Lower half of a drone's removable battery. The owner pinches it at both sides and pulls it out of the tail. Datum: x to the tail, z up, y = 0 in the middle, mm.
- Bay: x -9 to 68, floor at z 20.6. It is 37 wide up to x 37.5, and from x 51 to the tail wall at least 46 wide at the height of the catches. The floor has windows up to 31 wide; behind x 42.3 it is only two rails, 0.9 wide and 32.2 apart.
- A lid of the same outline is bonded on at z 31.
- Two cells, 64 x 33.6 x 9.4 each, lie stacked; the lower one starts at x -6.8, z 21.5.
- The tail wall's inner face is at x 66.9. Its opening is 44.2 wide at z 23.6, and each side leans outward by 3.5 degrees going up.
- A foam pad pushes the pack toward the tail.
- Release: at most 10 N from each finger, without tools.
- Hard landing: the 80 g pack presses down with 19 N.
- The case must not feed a fire.
- 150,000 a year.

Cells fill nearly all of the bay, so the case gets what is left: 1 mm walls and a 0.9 mm floor, which rests on the bay's rails and the rims of its windows. Between them it spans up to 32 mm: the 19 N, spread over the cells' 64 x 33.6 mm, bend it by some 0.8 mm and stress it to 9 MPa, where PC-ABS bears about 50. Flame-retardant PC-ABS, injection moulded, can be that thin and still springy enough for catches of one piece with the tray.

Each catch is an arm 2.1 mm thick and 7 mm high, rooted at x 51. Its 1.1 mm barb overlaps the leaning side of the opening by 0.9 mm at the foot and 0.4 mm at the top. Pinched about 21 mm from the root, it lets go at some 6 N. Ribbed tabs reach 5.5 mm past the tail for the fingers.

A small post in each corner stands 1.2 mm up inside the lid with 0.05 mm of play. The posts place the lid for bonding, and back the seam up should it give; until then the adhesive takes the shear. Even all 19 N sideways would put only 0.1 MPa on its 200 mm2, and acrylic adhesive holds several. The front edge is chamfered by about 1.5 mm and the other lower edges are rounded, to help the pack into its bay.

CAD program (CadQuery, mm):

```python
"""Battery tray."""

import math
import cadquery as cq

WALL = 0.9
DRAFT = 0.7  # degrees, on the case's walls
COVE = 0.5
TAIL_X = 68
DECK_Z = 20.6
BATTERY_X, BATTERY_W, BATTERY_Z = (-9, TAIL_X), 36.8, (DECK_Z, 31, 42.5)
BATTERY_WALL, BATTERY_NOSE, BATTERY_PILOT = 1.0, 1.5, (1, 1.2, 0.05)  # all but the tray's floor; the nose's chamfers; size, height and play of the pilots in the corners
BATTERY_EDGE = 1.4
LATCH_Y, LATCH_Z, LATCH_ROOT, LATCH_T, BARB, LATCH_TAB = 19.8, (23.6, 30.6), 51, 2.1, 1.1, 5.5  # each lets go at 4 to 6 N


def tan(degrees):
    return math.tan(math.radians(degrees))


def rib(x0, x1, y0, y1, z0, z1, draft=DRAFT, r=0):
    """A drafted block that grows from z0 to z1, where it has the sizes given; r rounds its upright edges."""
    (x0, x1), (y0, y1) = sorted((x0, x1)), sorted((y0, y1))
    grow = abs(z1 - z0) * tan(draft)
    wires = [rounded_box(x0 - g, x1 + g, y0 - g, y1 + g, z, r and r + g) for g, z in ((grow, z0), (0, z1))]
    return cq.Workplane(obj=cq.Solid.makeLoft(wires, True))


def rounded_box(x0, x1, y0, y1, z, r):
    points = [(x0, y0, z), (x1, y0, z), (x1, y1, z), (x0, y1, z)]
    wire = cq.Wire.makePolygon([cq.Vector(*p) for p in points], close=True)
    return wire.fillet2D(r, wire.Vertices()) if r else wire


def battery_half(inset=0):
    """The case from its seam to its floor, with the chamfer of its nose."""
    (x0, x1), half, (z, seam, _) = BATTERY_X, BATTERY_W / 2 - inset, BATTERY_Z
    cut = BATTERY_NOSE + 0.15 + inset * math.sqrt(2)
    case = rib(x0 + inset + 0.15, x1 - inset - 0.15, 0.15 - half, half - 0.15, seam + bool(inset), z + min(inset, WALL), r=1.6 - inset)
    case = case.faces("<Z").edges().fillet(COVE if inset else BATTERY_EDGE)
    nose = cq.Workplane("XZ").polyline([(x0 + cut, z), (x0, z), (x0, z + cut)]).close().extrude(30, both=True)
    return case.cut(nose)


def battery_pilots():
    """A post in each corner of the tray stands up inside the lid. It places the lid, and backs up the seam's 200 mm2 of acrylic adhesive."""
    (x0, x1), seam, (size, tall, play) = BATTERY_X, BATTERY_Z[1], BATTERY_PILOT
    inside, reach = BATTERY_WALL + play, BATTERY_WALL + size
    wires = [rounded_box(x0 + g, x1 - g, g - BATTERY_W / 2, BATTERY_W / 2 - g, z, 0.7) for g, z in ((inside, seam), (inside + 0.2, seam + tall))]
    way = cq.Workplane(obj=cq.Solid.makeLoft(wires, True)).union(battery_half())
    posts = [rib(x, x + side * reach, y - reach, y, BATTERY_Z[0] + 0.5, seam + tall, 0.5) for x, side in ((x0, 1), (x1, -1)) for y in (BATTERY_W / 2, reach - BATTERY_W / 2)]
    return [post.intersect(way) for post in posts]


def latch():
    """A springy arm with a barb that catches behind the tail's wall, and a ribbed tab to pinch and pull."""
    y, (z0, z1), face, wall = LATCH_Y, LATCH_Z, LATCH_Y + LATCH_T, BATTERY_W / 2 - 0.6
    end, catch = TAIL_X + LATCH_TAB, TAIL_X - 1.25
    ribs = [(end - back + u, face + v) for back in (4.4, 2.8, 1.2) for u, v in ((0, 0), (0.4, 0.6), (0.9, 0.6), (1.2, 0))]
    plan = [(LATCH_ROOT - 3.4, wall), (LATCH_ROOT - 0.6, face), (catch - 3.6, face), (catch - 0.7, face + BARB), (catch, face + BARB), (catch, face),
            *ribs, (end, y), (LATCH_ROOT, y), (LATCH_ROOT - 0.8, wall)]
    return (
        cq.Workplane("XY")
        .workplane(offset=(z0 + z1) / 2)
        .polyline(plan[::-1])
        .close()
        .extrude((z1 - z0) / 2, both=True, taper=0.5)
    )


arm = latch()
tray = battery_half().union(arm).union(arm.mirror("XZ"))
tray = tray.cut(battery_half(BATTERY_WALL))
for post in battery_pilots():
    tray = tray.union(post)

result = tray
```
